- 4,000 a year, for a palm-size vise tightened with the fingers.
- It turns an M5 x 0.8 stainless screw with 0.2 N m in either direction, and must never come loose from it. The screw's pull is 210 N.
- Datum: the knob's bearing face, on the screw's axis. The screw reaches 9 mm into the knob from there.
- The bearing face runs on a nylon washer, 5.3 x 8 x 0.5 mm, which lies on a flat aluminium jaw.
- Two 4 mm steel rods end flush in that jaw face, centred 7.1 mm each side of the axis. The knob must not rub on them.
- The vise stands on a bench 12.3 mm below the axis, and the knob has to turn freely there.
- Up to 24 mm of length is available from the bearing face.
- Hands may be sweaty or greasy.

At 12 mm across, 0.2 N m takes 200 / 6 = 33 N at the rim, so greasy fingers need a rough surface. The 14 mm long grip has a rolled diamond knurl, with 0.5 mm chamfers at both ends.

The knob is turned from aluminium 6061-T6 bar and anodised. Its bearing face and thread are cut in one chucking, which keeps the face square to the screw.

A neck 9.5 mm across and 1.5 mm long covers the washer and stays clear of the rod ends, whose inner sides are 10.2 mm apart. With the washer, it holds the wider grip 2 mm off the jaw.

The hole is blind, so the outer end stays closed. It is tapped to 10.2 mm, including the tap's lead, so the screw jams after 9 mm and is bonded there. Drilling to 11.8 mm leaves room for chips and 2.9 mm of solid metal beyond the drill's point.

The part in FreeCAD (millimetres):

```python
"""Knob. The neck's face, z = 0, bears on the thrust washer."""

import FreeCAD as App
import Part
from FreeCAD import Vector
from math import cos, pi, radians, sin, tan

DRILL_POINT = 140
THREAD_D, PITCH = 5, 0.8
TAP_DRILL_D = THREAD_D - PITCH
STUD_L = 9  # screwed into the knob until it jams at the end of the full thread, and bonded
KNOB_D, KNOB_L, KNOB_CHAMFER = 12, 15.5, 0.5
NECK_D, NECK_L = 9.5, 1.5
KNURL_TEETH, KNURL_HELIX, KNURL_DEPTH = 36, 30, 0.3  # a rolled diamond knurl, DIN 82 RGE
KNURL_ROOT, KNURL_FLANK = 0.12, 45  # the floor and the sides of a groove
KNURL_PITCH = pi * (KNOB_D - 2 * KNURL_DEPTH) / KNURL_TEETH / tan(radians(KNURL_HELIX))  # from diamond to diamond along the grip
KNOB_TAP_DEPTH, KNOB_HOLE_DEPTH = STUD_L + 1.5 * PITCH, STUD_L + 3.5 * PITCH  # the tap's lead, and room for chips

ORIGIN, AXIS = Vector(0, 0, 0), Vector(0, 0, 1)


def point(d):
    """The length of a drill's point."""
    return d / 2 / tan(radians(DRILL_POINT / 2))


def polygon_face(points):
    """The flat face inside a closed outline."""
    return Part.Face(Part.makePolygon(points + points[:1]))


def turned(profile):
    """A solid of revolution about z, from its (radius, height) profile."""
    return polygon_face([Vector(r, 0, z) for r, z in profile]).revolve(ORIGIN, AXIS, 360)


def rhombus(x, along):
    """The corners of a diamond across the x axis."""
    across = along * tan(radians(KNURL_HELIX))
    return [Vector(x, across, 0), Vector(x, 0, along), Vector(x, -across, 0), Vector(x, 0, -along)]


def diamond():
    """One tooth of the knurl. It points along +x, and its foot is sunk a little into the core."""
    sunk, helix = 0.04, radians(KNURL_HELIX)
    along = KNURL_PITCH / 2 - (KNURL_ROOT / 2 - sunk * tan(radians(KNURL_FLANK))) / sin(helix)
    inset = (KNURL_DEPTH + sunk) * tan(radians(KNURL_FLANK))
    foot = rhombus(KNOB_D / 2 - KNURL_DEPTH - sunk, along)
    tip = rhombus(KNOB_D / 2, along - inset / sin(helix))
    faces = [polygon_face(foot[::-1]), polygon_face(tip)]
    for i in range(4):
        j = (i + 1) % 4
        faces.append(polygon_face([foot[i], foot[j], tip[j], tip[i]]))
    return Part.Solid(Part.Shell(faces))


grip_l, rim, tooth = KNOB_L - NECK_L, KNOB_D / 2 - KNOB_CHAMFER, diamond()

# the core; the round floors of the knurl's grooves are drawn as flats
core_r = KNOB_D / 2 - KNURL_DEPTH
corners = [radians((90 + n * 360) / KNURL_TEETH) for n in range(KNURL_TEETH)]
core = polygon_face(
    [Vector(core_r * cos(a), core_r * sin(a), NECK_L) for a in corners]
).extrude(Vector(0, 0, grip_l))

bore = turned([
    (0, 0),
    (THREAD_D / 2, 0),
    (THREAD_D / 2, KNOB_TAP_DEPTH),
    (TAP_DRILL_D / 2, KNOB_TAP_DEPTH),
    (TAP_DRILL_D / 2, KNOB_HOLE_DEPTH),
    (0, KNOB_HOLE_DEPTH + point(TAP_DRILL_D)),
])

knurl = []
for n in range(round(2 * grip_l / KNURL_PITCH) + 1):
    raised = tooth.translated(Vector(0, 0, NECK_L + n * KNURL_PITCH / 2))
    for turn in range(KNURL_TEETH):
        knurl.append(raised.rotated(ORIGIN, AXIS, (n * 180 + turn * 360) / KNURL_TEETH))

# the chamfers at both ends of the grip run through the teeth
envelope = turned([
    (0, 0),
    (rim, 0),
    (rim, NECK_L),
    (rim + grip_l / 2, NECK_L + grip_l / 2),
    (rim, KNOB_L),
    (0, KNOB_L),
])

neck = Part.makeCylinder(NECK_D / 2, NECK_L)
result = neck.fuse(core).cut(bore).multiFuse(knurl).common(envelope)
Part.show(result)
```
